Each of a robot vacuum's two drive wheels needs a hub that joins a soft tyre, 65 mm outside and 20 mm wide, to the gear case's output shaft. Measure from the face of the shaft bearing's inner ring (8 mm bore, 10.6 mm outside), positive away from the gear case. The shaft, 8 mm with two flats 6 mm apart at this face, tapers by 0.6° a side toward its end, flats included. It ends at 6.8 mm and takes a 2.9 mm tapping screw in its end. The bearing sits in a fixed boss of 20 mm diameter that runs from −5 mm to 0, and the case's flat wall is at −5 mm. The tyre's middle must lie at 6 mm. Load is 11 N, torque 0.4 N m at peak, among dust and long hair that must not reach the bearing. Yearly need: 200,000.

The tyre has to sit partly over the fixed boss, so the hub is a dish. A 2 mm web near the case wall steps round the boss with about 0.9 mm radial and 0.7 mm end clearance. Hair must pass this narrow labyrinth to reach the bearing. The labyrinth alone does not meet the brief: its gap is 0.7 mm at the narrowest, and dust and hair, under 0.1 mm thick, can still creep through. The gear case's designer is therefore asked to fit a bearing with rubber contact seals on both sides (688-2RS, 8 × 16 × 5 mm), which keep out what gets that far. The hub suits it: its shoulder, 10.4 mm outside, bears on the inner ring alone, and its web stays 0.7 mm clear of the seal.

ABS is stiff enough, moulds cleanly and bonds to a TPE tyre moulded over it. The rim is 56 mm outside and about 2.2 mm thick, with a rib 2 mm wide and 0.8 mm high that keys the tyre. The mould parts at that rib. Six ribs brace the web.

The bore copies the shaft's flats with about 0.1 mm of play. At 0.4 N m the flats see roughly 13 MPa, which ABS bears. The socket is 0.2 mm deeper than the shaft, so the screw clamps the hub against the bearing's inner ring and not on the shaft's end.

CAD program (CadQuery, mm):

```python
"""Wheel hub. Dished round the bearing's boss, as a labyrinth against hair.

z = 0 is the gear case's flat wall and z runs toward the case, so the face of the bearing's inner ring,
from which the brief measures the other way, is at z = -5. The hub's inner face is the one away from the case.
"""

import cadquery as cq

FAR = 200  # beyond everything
DRAFT, DEEP_DRAFT = 1.0, 0.6
CLEAR = 3.2
TYRE_WIDTH = 20.0
TRACK = 196.0
ARM_Y = 109.0
RIM_RADIUS = 28.0
WHEEL_Z = TRACK / 2 - ARM_Y
OUTPUT_D = 8.0
OUTPUT_FLATS = 6.0
OUTPUT_END = -11.8


def rim_section():
    """The rim's outside, from the inner to the outer face, with the rib that keys the tyre."""
    half = TYRE_WIDTH / 2
    return [
        (RIM_RADIUS - 0.15, WHEEL_Z - half),
        (RIM_RADIUS, WHEEL_Z - 1),
        (RIM_RADIUS + 0.8, WHEEL_Z - 1),
        (RIM_RADIUS + 0.8, WHEEL_Z + 1),
        (RIM_RADIUS, WHEEL_Z + 1),
        (RIM_RADIUS - 0.15, WHEEL_Z + half),
    ]


def output_section(play=0):
    """The output's round and its flats, drafted from the bearing's face down to the end."""
    top = cq.Workplane("XY", origin=(0, 0, -5))
    shaft = top.circle((OUTPUT_D + play) / 2).extrude(end + 5, taper=DEEP_DRAFT)
    flats = top.rect(FAR, OUTPUT_FLATS + play).extrude(end + 5, taper=DEEP_DRAFT)
    return shaft.intersect(flats)


face, inner, bore, end = WHEEL_Z + TYRE_WIDTH / 2, WHEEL_Z - TYRE_WIDTH / 2, RIM_RADIUS - 2.2, OUTPUT_END - 0.2

profile = rim_section() + [
    (bore, face),
    (bore - 0.4, face - 1),
    (10.9, face - 1),
    (10.8, -5.7),
    (5.2, -5.7),
    (5.2, -5),
    (CLEAR / 2, -5),
    (CLEAR / 2, end - 2),
    (6, end - 2),
    (6.1, -7.7),
    (12.7, -7.7),
    (12.8, face - 3),
    (bore - 0.2, face - 3),
    (bore + 0.1, inner),
]
hub = cq.Workplane("XZ").polyline(profile).close().revolve(360, (0, 0), (0, 1))

rib_start, rib_end = 12, bore + 0.5
ribs = (
    cq.Workplane("XY", origin=(0, 0, face - 3))
    .polarArray((rib_start + rib_end) / 2, 0, 360, 6)
    .rect(rib_end - rib_start, 1.4)
    .extrude(-3.6, taper=DRAFT)
)

result = hub.union(ribs).cut(output_section(0.12))
```
